On a pool cleaner with two parallel tubes, this piece carries a trim weight and the pivot of a swinging float. Datum: midway between the tubes, at the rims of their sockets; z up the tubes, s to the rear, x across.

- Tubes: 44 mm diameter at s ±28, pushed through afterwards. Sockets below: 51 mm diameter.
- Two forked studs on the valve body, at x ±15 to ±19, s 2.5: 8.4 mm wide, barbs catching at z 3.3.
- Float pivot: along x at z 62, s 0. Each snap pin has an 8.4 mm shank, a shoulder at x ±42 and barbs at x ±37.35.
- Float stop: two lugs, from x ±30.5 to ±42, land at z 73, s −22, with 15 N each.
- Weight: 47 cm³, behind the rear socket, put in from below, with a cover and one ST4.2 × 16 screw at s 70.
- Always under water; 50,000 a year.

PP suits the job: it shrugs off pool water and takes a tapping screw. It is injection moulded with walls of about 3 mm.

The piece has two levels. Below, a deck lies on the socket rims, and a 23 mm deep band hangs round both sockets and runs back to s 92. Behind the rear socket the band leaves the pocket for the weight, with a 9 mm screw boss. Two slots in the deck take the studs.

Above, a bracket from z 49 to 73 carries the pivot. Its ears are about 4.5 mm thick at the pivot, which leaves the pins about 0.15 mm of play, and its top edge is the float's stop. A sleeve round the front tube joins both levels. While the lugs press down on the stop, the pins pull up on the ears nearly as hard, so what the sleeve takes down to the deck is mainly a forward tilt of 2 × 15 × 22 = 660 N mm. That stresses it by less than 0.2 MPa. The deck's holes are 44.4 mm, an easy fit on the tubes. One slide cores the sleeve and ears from above, another the band from below.

The part in CadQuery (millimetres):

```python
"""Weight holder."""

import cadquery as cq
from math import cos, radians, sin, tan

TUBE_D = 44
TUBE_S = 28
SOCKET_R = 25.5
SOCKET_TOP_T = 167
DRAFT = 1
STUD_X = (15, 19)  # faces of the forked studs that the weight holder clicks onto
STUD_S = 2.5
STUD = (4.2, 1.4, 0.9, 3.3, 7.5)  # half width, half slit, barb, height of its catch and of the tip above the rims
BAND_R = 30
BAND_DEPTH = 23
BAND_WAIST = (42, -2)  # half width and s of its widest place
BAND_END = (31, 79, 92)  # half width and s of the rear corners, s of the rear end
HOLDER_WALL = 3
HOLDER_BORE_R = TUBE_D / 2 + 0.2
SLEEVE_STEPS = ((28, 8), (26.8, 13))  # radius, height
BRACKET = (49, 73)  # underside and top
BRACKET_R = 27.5
EAR_X = 42
EAR_HALF = 10
EAR_WALL = 4.4
PIVOT_T = 229
PIN_SHANK_D = 8.4
BALLAST_S = 70
BALLAST_BOSS = (9, 13.5)


def polar(angle, radius):
    return radius * cos(radians(angle)), radius * sin(radians(angle))


def turned(points):
    """A solid of revolution about z, from (radius, height)."""
    return cq.Workplane("XZ").polyline(points).close().revolve(360, (0, 0), (0, 1))


def across(points, half):
    """A (y, z) outline extruded to both sides in x."""
    return cq.Workplane("YZ").polyline(points).close().extrude(half, both=True)


def lengthwise(points):
    """An (x, z) outline extruded to both sides in y."""
    return cq.Workplane("XZ").polyline(points).close().extrude(300, both=True)


def lens(half, low, high):
    """A layer from low to high that thins toward both sides in x by the draft."""
    fall = half * tan(radians(DRAFT))
    return lengthwise([(-half, low + fall), (0, low), (half, low + fall), (half, high - fall), (0, high), (-half, high - fall)])


def band_plan(less, z):
    radius, waist, (half, corner, end) = BAND_R - less, BAND_WAIST[0] - less, BAND_END
    x, y = polar(-22, radius)
    wire = (
        cq.Workplane("XY", origin=(0, 0, z))
        .moveTo(x, y - TUBE_S)
        .threePointArc((0, -TUBE_S - radius), (-x, y - TUBE_S))
        .lineTo(-waist, BAND_WAIST[1])
        .lineTo(less - half, corner - less / 2)
        .threePointArc((0, end - less), (half - less, corner - less / 2))
        .lineTo(waist, BAND_WAIST[1])
        .close()
        .val()
    )
    face = cq.Face.makeFromWires(wire)
    face = face.fillet2D(25 - less, [v for v in face.Vertices() if abs(v.Y - BAND_WAIST[1]) < 1])
    face = face.fillet2D(8 - less, cq.Workplane(obj=face).vertices(">Y").vals())
    return face.outerWire()


def bracket_plan(less, z):
    radius, ear = BRACKET_R - less, EAR_X - less * EAR_WALL / HOLDER_WALL
    x, y = polar(-28, radius)
    return (
        cq.Workplane("XY", origin=(0, 0, z))
        .moveTo(x, y - TUBE_S)
        .threePointArc((0, -TUBE_S - radius), (-x, y - TUBE_S))
        .lineTo(-ear, -EAR_HALF)
        .lineTo(-ear, EAR_HALF - less)
        .lineTo(0, EAR_HALF + 2 - less)
        .lineTo(ear, EAR_HALF - less)
        .lineTo(ear, -EAR_HALF)
        .close()
        .val()
    )


def holder_upper_room():
    """The sleeve's bore, the way for the rear tube, and the pockets in the bracket's ears."""
    bore, (low, top) = HOLDER_BORE_R, BRACKET
    room = (
        cq.Workplane("XY")
        .add([bracket_plan(HOLDER_WALL + 0.2, low + HOLDER_WALL), bracket_plan(HOLDER_WALL - 0.1, top + 1)])
        .toPending()
        .loft()
    )
    for s in (-TUBE_S, TUBE_S):
        room = room.cut(cq.Workplane(obj=cq.Solid.makeCone(SOCKET_R + 0.3, SOCKET_R, top - low + 2, cq.Vector(0, s, low))))
    room = room.cut(across([(-0.5 - TUBE_S, low), (-1 - TUBE_S, top + 2), (-2 * TUBE_S - 10, top + 2), (-2 * TUBE_S - 10, low)], EAR_X))
    for s, clear in ((-TUBE_S, 0.75), (TUBE_S, 0.8)):
        way = turned([(0, 0), (bore, 0), (bore, HOLDER_WALL - 0.5), (bore + clear - 0.7, HOLDER_WALL), (bore + clear, top - 0.6), (bore + clear + 0.6, top), (bore + clear + 0.6, top + 1), (0, top + 1)])
        room = room.union(way.translate((0, s, 0)))
    return room


def stud_slots():
    """Two slots through the deck, with a lead-in from below."""
    length, width, flare = STUD_X[1] - STUD_X[0] + 0.6, 2 * STUD[0] + 0.3, 1.4
    return (
        cq.Workplane("XY", origin=(sum(STUD_X) / 2, STUD_S, 0))
        .rect(length + flare, width + flare)
        .workplane(offset=1.2)
        .rect(length, width)
        .workplane(offset=HOLDER_WALL + 0.5 - 1.2)
        .rect(length, width)
        .loft(ruled=True)
        .mirror("YZ", (0, 0, 0), union=True)
    )


def make_weight_holder():
    low, top = BRACKET
    pivot, hole = PIVOT_T - SOCKET_TOP_T, PIN_SHANK_D / 2 + 0.05
    boss_d, boss_length = BALLAST_BOSS

    hollow = (
        cq.Workplane("XY")
        .add([band_plan(HOLDER_WALL - 0.1, -BAND_DEPTH), band_plan(HOLDER_WALL + 0.25, 0)])
        .toPending()
        .loft()
    )
    band = (
        cq.Workplane("XY")
        .add(band_plan(0, -BAND_DEPTH))
        .toPending()
        .extrude(BAND_DEPTH + 10)
        .intersect(lens(BAND_WAIST[0] + 2, -BAND_DEPTH - 5, HOLDER_WALL + 0.4))
        .cut(hollow)
    )
    bracket = (
        cq.Workplane("XY")
        .add(bracket_plan(0, low - 1))
        .toPending()
        .extrude(top - low + 1)
        .intersect(lens(EAR_X + 1, low - 0.5, top + 5))
    )

    (r0, h0), (r1, h1) = SLEEVE_STEPS
    sleeve = turned([(0, 1), (r0, 1), (r0, h0 - 0.4), (r1, h0), (r1, h1 - 0.4), (SOCKET_R, h1), (SOCKET_R, low + 2), (0, low + 2)])
    holder = band.union(sleeve.translate((0, -TUBE_S, 0))).union(bracket).cut(holder_upper_room())

    boss = turned([(0, -boss_length), (boss_d / 2 - 0.15, -boss_length), (boss_d / 2, 0), (0, 0)])
    screw = turned([(0, -boss_length), (2.1, -boss_length), (1.7, 0.6 - boss_length), (1.58, 1), (0, 1)])
    holder = holder.union(boss.translate((0, BALLAST_S, 0))).cut(screw.translate((0, BALLAST_S, 0)))

    holder = holder.cut(stud_slots())

    pin = turned([(0, EAR_X - 7), (hole, EAR_X - 7), (hole, EAR_X - 0.9), (hole + 0.5, EAR_X), (0, EAR_X)])
    for side in (1, -1):
        holder = holder.cut(pin.rotate((0, 0, 0), (0, 1, 0), side * 90).translate((0, 0, pivot)))
    return holder


result = make_weight_holder()
```
